Under a crop robot hangs a head with four cameras, and this part joins it to the robot. Datum: the upper face of the round plate on which the cameras stand, on the head's axis, z up.

The camera plate has four holes for M4 screws on a 178 circle, at 0, 90, 180 and 270°. The mounting plate above has the same four; its underside is at z 136. Between them the part passes a 188 hole in the robot's floor. Three camera cases are 54 square and one is 46, all with R4 corners and centred at 31 either way from the axis. They stand up inside the part, and one of the 54 cases, 280 high, passes right through it.

The plate and its payload weigh 20 kg and see shocks of 3 g. The cameras must be shielded from stray light and splashes. Thirty a year.

A closed tube shields the cameras and carries the load in one piece. The outermost case corner lies 80.4 mm from the axis, so a 170 bore leaves 4.6 mm round it. An outside of 186 passes the 188 hole with 1 mm all round.

That leaves a wall of 8, with the 178 screw circle on its middle. Each M4 thread has 2 mm of metal on both sides. No flange is needed, which would not pass the hole or would take room from the cameras. At 3 g the load is 590 N, about 150 N a screw; the threads are 12 deep.

I turn it from 6061 tube, faced to 136 long so that both plates sit parallel. The edges get 0.5 chamfers. The four threads in each end are tapped in a jig, and the barrel is coated black against reflections.

CAD program (build123d, mm):

```python
"""Sensor barrel."""

import math
from build123d import *

Z = Vector(0, 0, 1)
ON_BASE = (Align.CENTER, Align.CENTER, Align.MIN)


def ring_of(circle, angles, z=0):
    """Places on a bolt circle of that diameter about the z axis."""
    return [(circle / 2 * math.cos(math.radians(a)), circle / 2 * math.sin(math.radians(a)), z) for a in angles]


PITCH = {3: 0.5, 4: 0.7, 5: 0.8, 6: 1, 8: 1, 10: 1.5, 12: 1, 22: 1, 30: 1.5}
LEAD_IN = 0.5
SHEET = 2
BEARER_H = 25
DECK = SHEET + BEARER_H
BARREL_D, BARREL_WALL, BARREL_DROP, CAMERA_PLATE_T = 186, 8, 115, 6
BARREL_L, BARREL_CIRCLE, BARREL_ANGLES = BARREL_DROP + DECK - CAMERA_PLATE_T, BARREL_D - BARREL_WALL, (0, 90, 180, 270)


def holes(mouths, way, d, depth):
    with Locations(*[Plane(Vector(mouth), z_dir=way) for mouth in mouths]):
        Cylinder(d / 2, depth, align=ON_BASE, mode=Mode.SUBTRACT)


def tapped(mouths, way, d, depth):
    """Blind threads; the core hole runs two pitches further."""
    holes(mouths, way, d, depth)
    holes(mouths, way, d - PITCH[d], depth + 2 * PITCH[d])


def broken(profile):
    """The corners of a profile, with each (r, z, c) chamfered by c."""
    points = []
    for before, here, after in zip([profile[-1], *profile], profile, [*profile[1:], profile[0]]):
        corner = Vector(here[:2])
        cut = [corner + (Vector(other[:2]) - corner).normalized() * here[2] for other in (before, after)] if len(here) > 2 else [corner]
        points += [(p.X, p.Y) for p in cut]
    return points


def turned(profile, mode=Mode.ADD):
    """Revolves a profile of (r, z) or (r, z, chamfer) about z."""
    with BuildSketch(Plane.XZ, mode=Mode.PRIVATE) as section:
        Polygon(*broken(profile), align=None)
    revolve(section.sketch, Axis.Z, mode=mode)


def tube_profile(bore, outside, z0, z1, edge=LEAD_IN):
    return [(bore / 2, z0, edge), (outside / 2, z0, edge), (outside / 2, z1, edge), (bore / 2, z1, edge)]


with BuildPart() as part:
    turned(tube_profile(BARREL_D - 2 * BARREL_WALL, BARREL_D, 0, BARREL_L))
    tapped(ring_of(BARREL_CIRCLE, BARREL_ANGLES), Z, 4, 12)
    tapped(ring_of(BARREL_CIRCLE, BARREL_ANGLES, BARREL_L), -Z, 4, 12)

result = part.part
```
